A drive wheel slides onto the end of its 20 mm axle, and this part keeps it there. Taking the hub's outer face as datum, the axle ends 1 mm behind it, with an M6 thread on its centre line. The hub's boss is flat and 44 mm in diameter round the 20 mm bore. The bore's keyway, 6 mm wide, is open at this face and reaches 12.7 mm from the axis; the key in it ends 0.2 mm behind the datum. The wheel must be clamped inwards against its bearings with up to 8 kN from the M6 screw, and the tyre can push sideways with 250 N in a turn. A cover passes 18 mm outside the datum. The part comes off whenever a tyre is changed. Each robot has two driven wheels, and 50 robots are built a year.

The cap must bridge from the screw to the hub without touching the axle, which the 1 mm step already ensures. A disc 32 mm in diameter overlaps the 20 mm bore by 6 mm, and the end of the keyway by 3.3 mm. Without the keyway, that ring has 473 mm², so 8 kN presses on it with 17 MPa, which aluminium 6061-T6 bears easily; the 250 N from cornering hardly counts.

It is turned from 32 mm bar, so the outside needs no cut, then countersunk, parted off and faced on the parted side.

I countersink the hole for the M6 head because the cap has no spigot: the cone centres it on the axle as the screw is tightened. At 6 mm thick it holds the whole head and still has metal below the cone. The screw ends flush, and 12 mm stay free to the cover. The outer rim gets a 0.5 mm chamfer for the hands that change the wheel.

The model, in OpenSCAD:

```openscad
// Axle cap.

$fn = 96;

CAP_D = 32;
CAP_T = 6;
CLEAR = [[3, 3.4], [4, 4.5], [5, 5.5], [6, 6.6], [8, 9]];
SUNK_HEAD = 2.24;
CHAMFER = 0.5;
eps = 0.01;

// A clearance hole from z = 0 down, with the seat of an ISO 10642 head.
module countersunk(d, depth) {
    head = SUNK_HEAD * d / 2;
    hole = lookup(d, CLEAR) / 2;
    rotate_extrude()
        polygon([
            [0, eps], [0, -depth - eps], [hole, -depth - eps],
            [hole, hole - head], [head, 0], [head, eps]
        ]);
}

difference() {
    rotate_extrude()
        polygon([
            [0, 0], [CAP_D / 2, 0],
            [CAP_D / 2, CAP_T - CHAMFER], [CAP_D / 2 - CHAMFER, CAP_T],
            [0, CAP_T]
        ]);
    translate([0, 0, CAP_T])
        countersunk(6, CAP_T);
}
```
